A toy robot's face has a glowing outline round a dark visor. Design the piece that brings the light from a ring of LEDs on the face board to that outline, evenly and without bright dots.

Datum: the board's front face, midway between its two screws.
- Head pocket: 0.1 mm larger all round than a shield shape with corners at (±11, −19.6), (±20.2, 18.2) and (±7, 22), rounded 11, 9 and 30 mm. The head's surface is about 13.5 mm out in the middle of the face, and 8.5 to 12 mm out along the outline.
- Visor: fills the same shape 1.6 mm further in.
- LEDs: 0.84 mm high, close inside the edge, with none at the middle of chin and brow.
- The visor's 4.75 mm screw posts at (±6, 0) end 0.1 mm short of the board. From 2.3 mm out they are 5.8 mm thick, and these shoulders can hold the piece down.
- To be left open: socket pins, 3 × 8 mm at the datum; an infrared receiver, 7 × 5 mm at (0, −11); the eye bar's screens, 24 × 6.2 mm at (0, 10).

Nothing loads it but a fingertip.

The outline is only 1.5 mm wide where it shows, but the LEDs need a wider target. So the rim starts with a foot 4.4 mm wide right over them and tapers to 1.5 mm within 3 mm of height. Milky polycarbonate scatters the light on its way up and stands a finger's knock at the thin edge.

A floor 1.2 mm thick ties the rim into a tray. Its back is 1.1 mm from the board, clear of the 0.84 mm LEDs. It stands on 2.2 mm feet at chin and brow, where there is no LED, and on two 7 mm collars round the visor's posts. When the visor is screwed down, the tray is trapped between it and the board, and needs no fastening of its own.

The floor has openings for socket pins, receiver and eye bar. The eye bar's is 6.8 mm high, which leaves 0.3 mm beside its screens. The rim's top follows the head's surface, 0.15 mm proud.

The part in build123d (millimetres):

```python
"""Face light. A milky tray whose rim is the face's outline. A ring of LEDs shines straight into the rim's wide foot, which tapers up to it.
The brief's datum lies at (0, -13.5, 279) here; the front is toward -y, and z points up."""

import math
from functools import cache
from itertools import chain, pairwise
from statistics import fmean
from build123d import *

FRONT = Plane.XZ  # u = x, v = z, levels toward the front
DRAFT = 1.2
PIN_DRAFT = 0.7
LEAST_DRAFT = 0.55
BOSS_D = 5
SKULL = [(255.6, -9, 6.3, -6.5, 8.2, 2, 5.5, 6), (257, -19, 8, -15, 9.6, 3, 6.5, 7.5), (259.4, -23.6, 10.4, -19.2, 11.8, 5, 8.5, 10), (264, -26.2, 13.2, -21.2, 14.5, 7, 11, 14),
         (270, -26.9, 16.2, -21.2, 17.2, 2, 12, 17), (280, -27.2, 19.4, -20.6, 20.4, 2, 14, 21), (292, -27, 21.4, -20.2, 22.2, 3, 13.5, 26.5),
         (300, -25.6, 20, -19.8, 20.8, 2, 12.5, 22.4), (306, -18.5, 13.6, -13.6, 14.6, 1.5, 9, 16), (309.3, -9.5, 6.2, -7, 6.7, 0.5, 4.2, 8), (310, -3.2, 2.2, -2.2, 2.5, 0, 1.7, 2.4)]
FACE = [(11, 259.4, 11), (20.2, 297.2, 9), (7, 301, 30)]
FACE_RING_W = 1.5
EYE_Z = 289
FACE_Y, FACE_SCREWS, FACE_BOARD_T, FACE_SOCKET_Z = (11, 12.5, 14.6, 15.8), [(-6, 279), (6, 279)], 1, 279  # levels of the back and front of the head's wall behind the board, and of the light's floor
FACE_PRISM, EYE_FOOT, RECEIVER_Z = (4.4, 18.6), (24, 3.4, 17.5), 268  # the rim's foot over the LEDs: width and top; the eye bar's foot: sizes and top


def both(half):
    """A whole outline from its right half."""
    return [*half, *((-u, v, r) for u, v, r in reversed(half))]


def outline(corners, level=0):
    """A closed spline round corners (u, v, radius), listed anticlockwise."""
    poles = []
    for a, b in zip(corners, [*corners[1:], corners[0]]):
        p, q = Vector(a[0], a[1], level), Vector(b[0], b[1], level)
        run = (q - p).length
        room = min(1, 0.92 * run / (a[2] + b[2]) / 0.55)
        near, far = 0.55 * a[2] * room / run, 0.55 * b[2] * room / run
        free = 1 - near - far
        poles += [p + (q - p) * t for t in (near, near + min(1.5 * near, free / 3), 1 - far - min(1.5 * far, free / 3), 1 - far)]
    edges = []
    for first, last in pairwise(4 * round(k * len(corners) / 4) + 1 for k in range(5)):  # in quarters, which meet without a crease
        a, b, *between, c, d = (poles[k % len(poles)] for k in range(first - 1, last + 2))
        run = [(a + b * 4 + between[0]) / 6, (b * 2 + between[0]) / 3, *between, (c * 2 + between[-1]) / 3, (between[-1] + c * 4 + d) / 6]
        edges.append(Edge.make_bspline(run, [first] * 3 + list(range(first, last + 1)) + [last] * 3, 3))
    return Wire(edges)


def filleted(corners, level=0):
    """The same outline in straight lines and arcs, for bodies with creases."""
    points = [Vector(u, v, level) for u, v, _ in corners]
    sides = [q - p for p, q in pairwise([*points, points[0]])]
    turns = [sides[k - 1].get_angle(sides[k]) for k in range(len(sides))]
    wanted = [corner[2] * tan(turn / 2) for corner, turn in zip(corners, turns)]
    fits = [min(1, 0.97 * side.length / (a + b or 1e-6)) for side, (a, b) in zip(sides, pairwise([*wanted, wanted[0]]))]
    arcs = []
    for k, p in enumerate(points):
        back = wanted[k] * min(fits[k - 1], fits[k])
        arcs.append((p - sides[k - 1].normalized() * back, sides[k - 1], p + sides[k].normalized() * back) if corners[k][2] else (p, None, p))
    edges = []
    for (start, way, end), following in pairwise([*arcs, arcs[0]]):
        if way is not None:
            edges.append(Edge.make_tangent_arc(start, way, end))
        edges.append(Edge.make_line(end, following[0]))
    return Wire(edges)


def normals(corners):
    return [Vector(b[1] - a[1], a[0] - b[0]).normalized() for a, b in zip(corners, [*corners[1:], corners[0]])]


def inset(corners, by):
    """The outline with its sides moved inward: by one distance, or by one for each side."""
    by = by if isinstance(by, list) else [by] * len(corners)
    out, ways = [], normals(corners)
    for k, (u, v, r) in enumerate(corners):
        a, b, mean = ways[k - 1], ways[k], (by[k - 1] + by[k]) / 2
        step = (a + b) * (mean / (1 + a.dot(b))) + (b - a) * ((by[k] - by[k - 1]) / 2 / max(1 - a.dot(b), 0.25))
        out.append((u - step.X, v - step.Y, r and max(r - mean * a.cross(b).Z, 0.4)))
    return out


def hollowed(rows, wall, shut):
    """The rows of the room behind a wall. The first row stays open unless it is shut."""
    out, last = [], len(rows) - 1
    for k, (level, corners) in enumerate(rows):
        (low, below), (high, above) = rows[max(k - 1, 0)], rows[min(k + 1, last)]
        gain = [Vector(b[0] - a[0], b[1] - a[1]) for a, b in zip(below, above)]
        leans = [math.atan2(-way.dot(gain[i] + gain[(i + 1) % len(gain)]) / 2, high - low) for i, way in enumerate(normals(corners))]
        drop = wall * sum(map(math.sin, leans)) / len(leans)
        drop = {0: -wall, last: wall}.get(k, drop)
        sides = [wall * min(max((1 - drop / wall * math.sin(a)) / math.cos(a), 0.3), 2.5) for a in leans]
        out.append((level - drop, inset(corners, sides)) if k or shut else (level, inset(corners, wall)))
    return out


def flowing(rows):
    """More rows, on curves that pass through the given ones and never overshoot them; they lie closest at the ends."""
    flat = [(level, *chain(*corners)) for level, corners in rows]
    steps = [math.hypot(b[0] - a[0], fmean(math.dist(p[:2], q[:2]) for p, q in zip(a[1], b[1]))) for a, b in pairwise(rows)]
    rates = [[(v - u) / h for u, v in zip(a, b)] for (a, b), h in zip(pairwise(flat), steps)]
    slopes = [rates[0], *([2 * p * q / (p + q) if p * q > 0 else 0 for p, q in zip(a, b)] for a, b in pairwise(rates)), rates[-1]]
    out = [rows[0]]
    for k, h in enumerate(steps):
        count = 8 if k in (0, len(steps) - 1) else max(2, round(h / 4))
        for t in ((i + 1) / count for i in range(count)):
            r = [(1 + 2 * t) * (1 - t) ** 2 * a + t * (1 - t) ** 2 * h * p + t * t * (3 - 2 * t) * b + t * t * (t - 1) * h * q
                 for a, b, p, q in zip(flat[k], flat[k + 1], slopes[k], slopes[k + 1])]
            out.append((r[0], list(zip(r[1::3], r[2::3], r[3::3]))))
    return out


def body(rows, wall=0, at=Plane.XY, shut=True, creased=False):
    """A loft through rows (level, corners), or with wall the room inside it."""
    rows = hollowed(rows, wall, shut) if wall else rows
    if creased:
        return at * Solid.make_loft([filleted(corners, level) for level, corners in rows], ruled=True)
    return at * Solid.make_loft([outline(corners, level) for level, corners in flowing(rows)])


def pad(corners, low, high, at=Plane.XY, draft=DRAFT):
    """A rounded outline raised from low to high, and narrowing that way."""
    if not draft:
        return at * Solid.extrude(Face(filleted(corners, low)), (0, 0, high - low))
    return body([(low, corners), (high, inset(corners, abs(high - low) * tan(draft)))], at=at, creased=True)


def slab(points, low, high, at=Plane.XY, draft=0):
    """The same with sharp corners."""
    return pad([(u, v, 0) for u, v in points], low, high, at, draft)


def rib(u0, u1, v0, v1, low, high, at=Plane.XY, draft=DRAFT):
    """A block that has these sizes at high, and widens toward its root at low."""
    return slab([(u0, v0), (u1, v0), (u1, v1), (u0, v1)], high, low, at, -draft)


def turned(profile, at=Plane.XY, spot=(0, 0)):
    """A profile of (radius, level) revolved about the plane's normal through spot."""
    face = Face(Wire.make_polygon([(r, 0, z) for r, z in profile]))
    return at * Pos(*spot) * Rot(0, 0, 37) * Solid.revolve(face, 360, Axis.Z)


def post(d, low, high, at=Plane.XY, spot=(0, 0), draft=PIN_DRAFT, lead=0):
    """A round post or hole, d across at high, which widens toward low; lead chamfers its tip."""
    tip = [(d / 2, high - math.copysign(lead, high - low)), (d / 2 - lead, high)] if lead else [(d / 2, high)]
    return turned([(0, low), (d / 2 + abs(high - low) * tan(draft), low), *tip, (0, high)], at, spot)


def tan(degrees):
    return math.tan(math.radians(degrees))


@cache
def skull_body(wall=0):
    rows = [(z, both([(cx / 2, front, 0.6 * cx), (cx, cy, 0.22 * cx), (w, mid, 0.6 * w), (nx, ny, 0.9 * nx)])) for z, front, cx, cy, w, mid, nx, ny in SKULL]
    return body(rows, wall)


def face_prism(less, low, high=32):
    return pad(inset(both(FACE), less), low, high, FRONT, draft=-0.6)


def socket_window(half_width, low, high):
    """The way of the socket's pins through the light's floor."""
    return rib(-half_width, half_width, FACE_SOCKET_Z - 2.7 - half_width, FACE_SOCKET_Z + 2.7 + half_width, high, low, FRONT)


FACE_BOARD_FACE = FACE_Y[1] + FACE_BOARD_T
LIGHT_FEET = [(0, FACE[0][1] + FACE_PRISM[0] / 2), (0, FACE[-1][1] - FACE_PRISM[0] / 2)]  # at chin and brow, between two LEDs


def eye_block(more, low, high, longer=0):
    """The eye bar's foot, or with more the room and the screens round it."""
    long, wide, _ = EYE_FOOT
    return rib(-long / 2 - longer, long / 2 + longer, EYE_Z - wide / 2 - more, EYE_Z + wide / 2 + more, low, high, FRONT, LEAST_DRAFT)


(*_, back, floor), (foot, top) = FACE_Y, FACE_PRISM
rim = [(floor, foot), (top, FACE_RING_W), (32, FACE_RING_W - 0.15)]
with BuildPart() as light:
    add(face_prism(0, back))
    add(body([(level, inset(both(FACE), less)) for level, less in rim], at=FRONT, creased=True), mode=Mode.SUBTRACT)
    add(skull_body(-0.15), mode=Mode.INTERSECT)
    add([post(d, back + 0.1, FACE_BOARD_FACE, FRONT, spot) for d, spots in ((BOSS_D + 2, FACE_SCREWS), (2.2, LIGHT_FEET)) for spot in spots])
    add([post(BOSS_D, back - 2, floor + 1, FRONT, spot, draft=0) for spot in FACE_SCREWS], mode=Mode.SUBTRACT)
    add([socket_window(1.8, back - 2, floor + 1), eye_block(1.7, back - 1, floor + 1, 0.4), rib(-4, 4, RECEIVER_Z - 2.8, RECEIVER_Z + 2.8, floor + 1, back - 1, FRONT)], mode=Mode.SUBTRACT)

result = light.part
```
